A vertical thruster on an underwater vehicle has a propeller 394 mm across. Design the duct round it, which also carries the motor and closes the ring-shaped gap to the hull, so that the jet cannot fall back inside.

Datum: the seat on top of the trunk, on the propeller's axis.
- The seat is a ring from 702 to 762 mm across, with six M8 threads at 361 mm radius, at 30 degrees and every 60.
- The blades turn between 74 and 92 mm below the seat.
- The hull's coaming is 792 mm across at its narrowest, and everything goes in from above. A rubber seal will sit on your outer edge.
- Three 12 mm motor struts are welded on top, from 250 to 325 mm radius.
- A 10 mm cable and a 6 mm hose pass the outer edge at 135 degrees.

Thrust 290 N, torque 12 N m, motor about 10 kg. Sea water; four a year. The vehicle floats up with 70 N, and with 140 N once its payload is dropped; the thruster holds it down, so the jet mostly goes up.

Duct, inlet and closing plate can be one round piece, and at four a year a spinning former is the cheapest tool for it. 5052 spins well and welds to the struts.

- **Bore:** 400 mm, which leaves 3 mm at the blade tips. The wall is 5 mm thick.
- **Height:** 115 mm overall. The straight part reaches from 110 to 35 mm below the seat, so the blades turn well inside it.
- **Mouth:** a 40 mm radius leads water in from above when the thruster lifts the vehicle. A sharp edge there would break the flow away from the wall. When the thruster holds the vehicle down, water comes in past the plain lower edge, and there it does break away. That costs at most one velocity head, as much as the jet itself takes, so the propeller must raise up to twice the pressure: to hold 140 N it then works as hard as for 2 x 140 = 280 N with a rounded edge. That is only just within the 290 N, but it is enough, so the edge can stay plain.
- **Flange:** it runs out to 784 mm across, so it passes the 792 mm coaming with 4 mm each side and gives the seal an edge to sit on.
- **Holes:** six of 9 mm for the M8 screws. A 26 mm hole centred just outside the edge makes an open notch, so cable and hose can be laid in sideways with their plugs on.

CAD program (build123d, mm):

```python
"""Duct. Its origin is on the axis at the lower edge, 110 below the seat; z runs up."""

import math
from build123d import *

CLEAR = {3: 3.4, 4: 4.5, 5: 5.5, 6: 6.6, 8: 9, 10: 11, 12: 13.5, 16: 17.5, 20: 21, 24: 25, 30: 31}


def sin(a):
    return math.sin(math.radians(a))


def cos(a):
    return math.cos(math.radians(a))


def circle(r, count, start=0):
    """Evenly spaced points on a pitch circle."""
    return [(r * cos(start + 360 * k / count), r * sin(start + 360 * k / count)) for k in range(count)]


def outline(points, plane=Plane.XY):
    """A sketch through (u, v) corners; (u, v, r) rounds that corner."""
    with BuildSketch() as sketch:
        with BuildLine():
            Polyline([p[:2] for p in points], close=True)
        make_face()
        for p in points:
            if len(p) > 2:
                fillet(sketch.vertices().sort_by_distance((p[0], p[1], 0))[0], p[2])
    face = sketch.face()
    return plane * (face if face.normal_at().Z > 0 else -face)


def section(points):
    """The half section (r, z) of a round piece."""
    return outline(points, Plane.XZ)


def bore(spots, d, depth, plane=Plane.XY, above=3):
    """Flat-bottomed or through holes, sunk into the plane."""
    return [plane * Pos(*spot, -depth) * Solid.make_cylinder(d / 2, depth + above) for spot in spots]


def top(z):
    return Plane.XY.offset(z)


DUCT_SCREWS = circle(361, 6, 30)
DUCT_R, DUCT_T, DUCT_H, DUCT_BELL, DUCT_RIM = 200, 5, 115, 40, 392
DUCT_WAY_A, DUCT_WAY_D = 135, 26  # an open notch for the motor's cable and hose
DUCT_WAY = ((DUCT_RIM + 2) * cos(DUCT_WAY_A), (DUCT_RIM + 2) * sin(DUCT_WAY_A))

with BuildPart() as duct:
    revolve(section([(DUCT_R, 0), (DUCT_R + DUCT_T, 0), (DUCT_R + DUCT_T, DUCT_H - DUCT_T, DUCT_BELL - DUCT_T), (DUCT_RIM, DUCT_H - DUCT_T), (DUCT_RIM, DUCT_H), (DUCT_R, DUCT_H, DUCT_BELL)]), Axis.Z)
    add(bore(DUCT_SCREWS, CLEAR[8], DUCT_T + 1, top(DUCT_H)) + bore([DUCT_WAY], DUCT_WAY_D, DUCT_T + 1, top(DUCT_H)), mode=Mode.SUBTRACT)

result = duct.part
```
